A sliding rod is needed inside a spring cylinder that holds a robot's ball joints closed. Datum is the rim of the cylinder's tube.

The tube's bore is 15 mm and its floor lies 43 mm below the rim. A cap closes it, with an 8 mm guide bore from 6 mm below the rim to 3.5 mm above. A spring, 14.4 mm outside and 10.4 mm inside, bears on the cap's inner face. It is 31 mm long at rest and pulls 152 N through this part.

Outside, a fork is held by one M4 × 10 screw through 3 mm of sheet. Its back must stand 7 mm above the rim at rest. The part must be able to move 3 mm inward. Outward it must stop after 8 mm, at 228 N. It must be held from turning while the fork is screwed on. That is done before the tube goes on, while a press holds the cap down on the spring. Dry hall, constant small strokes, 1,200 a year.

It slides all day in an aluminium bore, so I chose stainless 303, which turns cleanly and needs no coating against rust. Dry, it can gall in bare aluminium, so the stem must be greased before it goes into the cap.

The head carries the spring. It is 14.6 mm across in the 15 mm bore and 2.5 mm thick. Its spring face lies 37 mm below the rim, so the stem is 44 mm long to bring the fork to 7 mm above. Behind the head 3.5 mm stay free for inward travel.

The stem is 7.94 mm in its guide. For the first 23 mm it is 9.6 mm thick. That part keeps the spring straight, and its step meets the cap after 31 − 23 = 8 mm.

The M4 thread in the end is 9 mm deep, for 7 mm of screw. Round it 37 mm² of steel remain, so 228 N gives only 6 MPa. Flats 13 mm apart on the head let a spanner hold it while the tube is still off.

The model, in CadQuery:

```python
"""Plunger. z = 0 is the head's spring face, 37 mm below the tube's rim at rest; +z points outward, to the fork."""

from math import radians, tan
import cadquery as cq

PAIR = 100
PITCH = {2: 0.4, 3: 0.5, 4: 0.7, 5: 0.8, 6: 1, 8: 1.25, 10: 1.5}
TAP_DRILL = {2: 1.6, 3: 2.5, 4: 3.3, 5: 4.2, 6: 5, 8: 6.8, 10: 8.5}
POINT = 140  # drill point
LEAD_IN = 0.5
FORK_REACH = 21.5
BARREL_L = 50
PLUNGER_FLATS = 13
CAP_SPIGOT = 6
PLUNGER_D, PLUNGER_PLAY, PLUNGER_HEAD_D, PLUNGER_HEAD, PLUNGER_TAP = 8, 0.06, 14.6, 2.5, 9
SPRING_FITTED = 31
SPREAD, PLUNGER_STEP_D = 8, 9.6  # outward travel until the step meets the cap; a ball joint comes apart after 7.5
SPRING_Z = BARREL_L - CAP_SPIGOT - SPRING_FITTED  # spring face above the tube's closed end; the room behind the head lets the plunger move inward as the ball joints wear
PLUNGER_L = PAIR - 2 * FORK_REACH - SPRING_Z


def spin(corners):
    """Revolves a half section (radius, z) about the z axis."""
    return cq.Workplane("XZ").polyline(corners).close().revolve(360, (0, 0, 0), (0, 1, 0))


def point_length(d):
    return d / 2 / tan(radians(POINT / 2))


def drill_depth(d, thread):
    return thread + 3 * PITCH[d]


def tapped_hole(d, thread, drilled=None):
    """The room of a blind tapped hole that runs down from z = 0."""
    core, drilled = TAP_DRILL[d], drilled or drill_depth(d, thread)
    return spin([(0, 0), (d / 2, 0), (d / 2, -thread), (core / 2, -thread), (core / 2, -drilled), (0, -drilled - point_length(core))])


def spanner_flats(across, z0, z1):
    """The room beside two flats, to be cut away."""
    return (
        cq.Workplane("XY", origin=(0, 0, z0))
        .pushPoints([(0, across), (0, -across)])
        .rect(across, across)
        .extrude(z1 - z0)
    )


def plunger_section():
    r, step, head, stop = (PLUNGER_D - PLUNGER_PLAY) / 2, PLUNGER_STEP_D / 2, PLUNGER_HEAD_D / 2, SPRING_FITTED - SPREAD
    return [(0, PLUNGER_L), (r - LEAD_IN, PLUNGER_L), (r, PLUNGER_L - LEAD_IN), (r, stop), (step, stop), (step, 0), (head, 0),
            (head, -PLUNGER_HEAD), (0, -PLUNGER_HEAD)]


hole = tapped_hole(4, PLUNGER_TAP)
plunger = (
    spin(plunger_section())
    .cut(spanner_flats(PLUNGER_FLATS, -PLUNGER_HEAD, 0))
    .cut(hole.translate((0, 0, PLUNGER_L)))
)

result = plunger
```
